An upright wall ties together the two chassis side plates of a small driverless tow tractor and closes the front of its battery bay. Heights count from the top of the base plate, widths from the centreline.

- The side plates' inner faces are 228 mm to each side.
- A removable bridge plate has its underside at 418.9 mm. The wall must not touch it.
- Two ledges for that bridge join the wall's front face, 190 to 228 mm out and 400 to 419 mm up. Each can pass on 2.8 kN vertically.
- A battery tray 374 mm wide slides on the base plate and stops flat against the rear face.
- Leads and cooling air need at least 140 cm² of opening, 330 to 395 mm up.
- Dry indoor use. 120 a year.

The wall is one flat piece, so I laser-cut it from 9.5 mm S235, which welds readily to the chassis. It is 456 mm wide to fill the gap between the side plates, and 417.4 mm high, which leaves 1.5 mm under the bridge.

The tray must meet a clean face, and a weld along the foot would hold it off. A 2 mm high relief, 390 mm wide, therefore runs along the bottom edge. It leaves two feet of 33 mm to weld, each starting 8 mm outside the tray.

Air and leads pass a 300 × 56 mm window with 20 mm corners, about 165 cm². It is centred 362 mm up, below the ledges. Beside it 78 mm of plate remains on each side. A ledge's 2.8 kN puts only 4 MPa on that 78 × 9.5 mm section.

The model, in CadQuery:

```python
"""Cross wall."""

import cadquery as cq

SHEET = 3.04
WALL = 9.53
HEAVY = 15.88
BEAD = 8  # room for a fillet weld
FLOOR_Z = 57  # top of the base plate
FRAME_X = 228  # inner face of the side plates
TRAY_X = 184
DRIVE_D = 250
CASE_UP = 291
TABLE_Z = DRIVE_D / 2 + CASE_UP  # underside of the turntable
TABLE_TOP = TABLE_Z + HEAVY
HUB_H = 22
SLEW_OD = 210
SLEW_B = 25
SLEW_Z = TABLE_TOP + HUB_H
SLEW_SEAT = (SLEW_OD + 0.05, 3)  # a register in the bridge's underside, cut before the bridge is screwed in
BRIDGE_Z = SLEW_Z + SLEW_B - SLEW_SEAT[1]
BRIDGE_PLAY = 1.5

wall = (
    cq.Workplane("XZ")
    .rect(2 * FRAME_X, BRIDGE_Z - BRIDGE_PLAY - FLOOR_Z, centered=(True, False))
    .extrude(-WALL)
)

# air and leads pass here
window = (
    cq.Workplane("XZ", origin=(0, 0, 362))
    .rect(300, 56)
    .extrude(-WALL)
    .edges("|Y")
    .fillet(20)
)

# it stands on two feet, so that no weld lies where the battery's tray stops
gap = (
    cq.Workplane("XZ")
    .rect(2 * (TRAY_X + SHEET + BEAD), 4)
    .extrude(-WALL)
    .edges("|Y")
    .fillet(1.5)
)

result = wall.cut(window).cut(gap)
```
